Please take on the hollow rod that carries 4 kN, push or pull, from a cylinder's piston to its tool. Measure from the rod's lower end.

The piston has an M22 x 1 thread from 0 to 11 mm, then a 25 H7 pilot 5 mm deep whose floor is the rod's seat. At 171 mm a rod end seats on the top face, with an M20 x 1.5 plug 16 mm long.

A 16 mm ball screw turns inside. An acetal support on its tip, 16.7 mm across, slides in the rod's bore and comes as high as 146.5 mm, or about 148.5 when the end buffer is squeezed. It must always run on a smooth bore.

Outside, the rod slides through a 25 mm PTFE-lined bush and a polyurethane wiper, in dust and oil mist, for 300 km a year. Separate guides take the side loads. Make it for 600 a year.

A wiper and a dry bush want a hard, smooth surface, so the rod is C45, ground and hard-chromed 0.02 mm thick. It finishes at 24.97 mm. It is drilled from both ends while the bar turns, which keeps the bore true to the outside, and then honed to 17 mm for the tip support.

The M22 x 1 foot is 11 mm long with its relief. That relief is the weakest section, 20.5 mm outside and 17 inside: 4,000 N / 103 mm² = 39 MPa, low for C45. The 25 mm body seats on the shoulder and is centred by the pilot.

At the top the M20 thread is 19.5 mm deep, and the wider tapping bore ends 22.5 mm down, at 148.5 mm. The tip support stops at about the same height when the buffer is squeezed, so it stays in the honed part. A 0.5 mm chamfer leads the wiper on.

CAD program (OpenSCAD, mm):

```openscad
// Rod.

$fn = 96;

SLIP = 0.03;  // play of spigots and close seats
FINE = 1.5;
PISTON_L = 56.5;
PISTON_SEAT = 40.5;
ROD_D = 25;
ROD_BORE = 17;
ROD_L = 171;
ROD_SOCKET_L = 19.5;
ROD_FOOT = 22;
ROD_PILOT = 5;
FOOT_RELIEF = 2;
FOOT_RELIEF_DEPTH = 0.75;
ROD_FOOT_L = PISTON_L - PISTON_SEAT - ROD_PILOT;
ROD_LEAD_IN = 0.5;
CHROME = 0.02;
ROD_GROUND = ROD_D - SLIP - 2 * CHROME;  // 25 f7 once plated
PLUG_D = 20;
eps = 0.01;

module body() {
    relief_r = ROD_FOOT / 2 - FOOT_RELIEF_DEPTH;
    rotate_extrude()
        polygon([
            [0, 0],
            // M22 x 1; eight turns hold about 60 kN in the piston
            [relief_r, 0],
            [ROD_FOOT / 2, FOOT_RELIEF_DEPTH],
            [ROD_FOOT / 2, ROD_FOOT_L - FOOT_RELIEF],
            [relief_r, ROD_FOOT_L - FOOT_RELIEF],
            [relief_r, ROD_FOOT_L],
            [ROD_GROUND / 2, ROD_FOOT_L],
            // leads the wiper on
            [ROD_GROUND / 2, ROD_L - ROD_LEAD_IN],
            [ROD_GROUND / 2 - ROD_LEAD_IN, ROD_L],
            [0, ROD_L]
        ]);
}

// Hole from the top end down
module socket(d, depth) {
    translate([0, 0, ROD_L - depth])
        cylinder(d = d, h = depth + eps);
}

difference() {
    body();
    // honed for the tip support, then M20 x 1.5
    socket(ROD_BORE, ROD_L + eps);
    socket(PLUG_D, ROD_SOCKET_L);
    socket(PLUG_D - FINE, ROD_SOCKET_L + 2 * FINE);
}
```
